- One post at each end of a gas strut that holds up a mower's hood.
- The strut's eye is 5.5 mm thick with a 10 mm bore, and swings on the post as the hood opens by 90°.
- Datum: the flat steel face on which the post stands. The eye's middle lies 14 mm from it at the wall, and 15.8 mm at the hood. One part should serve both.
- The strut pushes with 150 N, square to the post.
- The eye must come off without special tools.
- Outdoors, 2,000 a year.

The two ends differ by 1.8 mm, and that sets the length of the journal. Taken together, the eyes cover 11.25 to 18.55 mm from the mounting face. The shoulder therefore stands at 11 mm and the clip groove starts at 19.3 mm, so either eye fits with a little float.

The post is turned in one piece from mild steel bar, which welds well to a steel face. The foot is 18 mm across. At the hood, 150 N × 15.8 mm puts only 4 MPa into it, so its width is there for a square seat and a good weld.

The journal is 9.95 mm for the 10 mm bore. Its groove, 7 mm in diameter and 0.95 mm wide, takes a standard E-clip that a screwdriver removes. The tip is chamfered to lead the eye on.

CAD program (CadQuery, mm):

```python
"""Strut post."""

import cadquery as cq

HALF = 304
WALL_T = 4
INSIDE = HALF - WALL_T
PIN_D = 10
COLLAR_D = 18
CLIP_D, CLIP_W, PIN_TIP = 7, 0.95, 2.5  # groove for DIN 6799 7
STRUT_Y = 286
STRUT_GRIP = 8


def journal(z, grip):
    """The profile of a 10 mm pivot from z on, with the groove for its E-clip."""
    r, groove = PIN_D / 2 - 0.025, z + grip + 0.3
    end = groove + CLIP_W + PIN_TIP
    return [
        (r, z),
        (r, groove),
        (CLIP_D / 2, groove),
        (CLIP_D / 2, groove + CLIP_W),
        (r, groove + CLIP_W),
        (r, end - 0.8),
        (r - 0.8, end),
        (0, end),
    ]


STRUT_POST_L = INSIDE - STRUT_Y - 3
d = COLLAR_D
length = STRUT_POST_L
grip = STRUT_GRIP

result = (
    cq.Workplane("XZ")
    .polyline([(0, 0), (d / 2, 0), (d / 2, length), *journal(length, grip)])
    .close()
    .revolve(360, (0, 0, 0), (0, 1, 0))
)
```
